This outer panel covers live electronics beside a truck's battery, yet a charger must see in and a hand must reach the battery plug. x is along the truck, z from the floor, y from the centreline.
- It lies on a side plate at y 397 that ends at x 365 and has a window from x 88 to 290, z 202 to 832; the next panel ends at x −3.
- M6 threads in that plate at (126, 115), (326, 72), (348, 748); 12 mm vents at x 62, z 725, 755, 785 and 815.
- The charging receiver's face is 124 × 168 with 10 mm corners, centred at (218, 300), flush at y 400.
- A bought hatch, centred at (210, 550), needs a 120 × 130 opening and M5 holes at ±69, ±70.
- The battery lid's edge is at y 377, z 936.
- It gets brushed by people and pallets. 100 a year.

The receiver's face stands 3 mm proud of the side plate, so a 3 mm sheet lies flush with it and leaves no edge there to catch a pallet. The panel's front edge could leave one: from x 25 on it would cover the vents and the window, but it would stand 28 mm from the next panel, and a pallet's corner could drop 3 mm between them. So the panel is carried forward to x 0, which leaves a 3 mm gap. DC01 bends cleanly and takes powder coat.

The panel is 365 long and reaches from z 35 to 935. Its top is turned in 21 mm, which stiffens the edge people lean on and stops 2 mm from the lid. The receiver's opening is 1 mm larger all round than the face, to allow for the frame's welding tolerance.

The hatch screws into the sheet. Three millimetres gives M5 nearly four turns, enough for a light plastic hatch. Over the side plate's vents the panel has 7 mm holes, which let warm air out but keep fingers from the 12 mm holes behind. Three screws hold it. It is laser-cut, its edges are broken by 0.3 mm on both faces, and then it is bent and tapped.

CAD program (build123d, mm):

```python
"""Far battery panel. It shuts in the safety controller and the board; the charging receiver's face looks out, and a hatch opens on the battery plug."""

from build123d import *

UP = (0, 0, 1)
FAR = (0, 1, 0)
NEAR = (0, -1, 0)
CLEAR = {3: 3.4, 4: 4.5, 5: 5.5, 6: 6.6, 8: 9, 10: 11, 12: 13.5, 16: 17.5}
HALF = 400
PANEL_T = 3
SIDE_OUT = HALF - PANEL_T
BOTTOM_Z = 35
BODY_END = 365
PANEL_TOP, PANEL_LIP, PANEL_R, SEAM = 935, 21, 9, (-3, 0)  # the seam is too narrow for a pallet's corner
BATTERY_PANEL_SCREWS = [(126, 115), (326, 72), (348, 748)]
PANEL_VENTS = [(62, 725 + 30 * k) for k in range(4)]
CONNECTOR_AT = (210, 550)
HATCH_OPENING = (120, 130)
HATCH_HOLES = ((-69, 69), (-70, 70))
RECEIVER_FACE = ((156, 280), (216, 384))


def side_view(y):
    """The upright plane at y, drawn as (x, z); it extrudes toward -y."""
    return Plane.XZ.offset(-y)


def outline(plane, corners):
    """A sketch through corners (u, v), or (u, v, radius) where one is rounded."""
    with BuildSketch(plane) as sketch:
        Polygon(*[c[:2] for c in corners], align=None)
        for u, v, radius in (c for c in corners if len(c) > 2 and c[2]):
            fillet(sketch.vertices().sort_by_distance((u, v, 0))[0], radius)
    return sketch.sketch


def frame(us, vs, radius=0):
    """The corners of a rectangle."""
    return [(us[0], vs[0], radius), (us[1], vs[0], radius), (us[1], vs[1], radius), (us[0], vs[1], radius)]


def across(points, y):
    return [(x, y, z) for x, z in points]


def grid(us, vs, centre=(0, 0)):
    return [(centre[0] + u, centre[1] + v) for u in us for v in vs]


def slab(plane, corners, thickness, mode=Mode.ADD):
    extrude(outline(plane, corners), thickness, dir=plane.z_dir, mode=mode)


def rod(d, length, points=((0, 0, 0),), way=UP, mode=Mode.ADD):
    with Locations(*[Plane(point, z_dir=way).location for point in points]):
        Cylinder(d / 2, length, align=(Align.CENTER, Align.CENTER, Align.MIN), mode=mode)


def drill(d, depth, points=((0, 0, 0),), way=UP):
    rod(d, depth, points, way, Mode.SUBTRACT)


def bent(path, thickness, radius):
    """The section of a sheet that lies to the left of a path and is bent at its corners."""
    ways = [(Vector(*b) - Vector(*a)).normalized() for a, b in zip(path, path[1:])]
    here, there = [], []
    for point, before, after in zip(path, [ways[0], *ways], [*ways, ways[-1]]):
        mitre = Vector(0, 0, 1).cross(before + after) * (thickness / (1 + before.dot(after)))
        turn = before.cross(after).Z
        radii = (0, 0) if abs(turn) < 1e-9 else (radius + thickness, radius) if turn > 0 else (radius, radius + thickness)
        here.append((*point, radii[0]))
        there.append((point[0] + mitre.X, point[1] + mitre.Y, radii[1]))
    return here + there[::-1]


def panel_sheet(xs):
    """A side panel on the near side, with its top edge turned in."""
    slab(Plane.YZ.offset(xs[0]), bent([(PANEL_LIP - HALF, PANEL_TOP), (-HALF, PANEL_TOP), (-HALF, BOTTOM_Z)], PANEL_T, PANEL_R), xs[1] - xs[0])


def battery_panel(opening):
    with BuildPart() as panel:
        panel_sheet((SEAM[1], BODY_END))
        slab(side_view(-SIDE_OUT), frame(*opening), PANEL_T, Mode.SUBTRACT)
        drill(CLEAR[6], PANEL_T, across(BATTERY_PANEL_SCREWS, -HALF), FAR)
        drill(7, PANEL_T, across(PANEL_VENTS, -HALF), FAR)
    return panel.part


opening = [(low - 1, high + 1) for low, high in RECEIVER_FACE]
with BuildPart() as panel:
    add(mirror(battery_panel((*opening, 11)), Plane.XZ, mode=Mode.PRIVATE))
    slab(side_view(HALF), frame(*[(middle - size / 2, middle + size / 2) for middle, size in zip(CONNECTOR_AT, HATCH_OPENING)], 10), PANEL_T, Mode.SUBTRACT)
    drill(5, PANEL_T, across(grid(*HATCH_HOLES, CONNECTOR_AT), HALF), NEAR)

result = panel.part
```
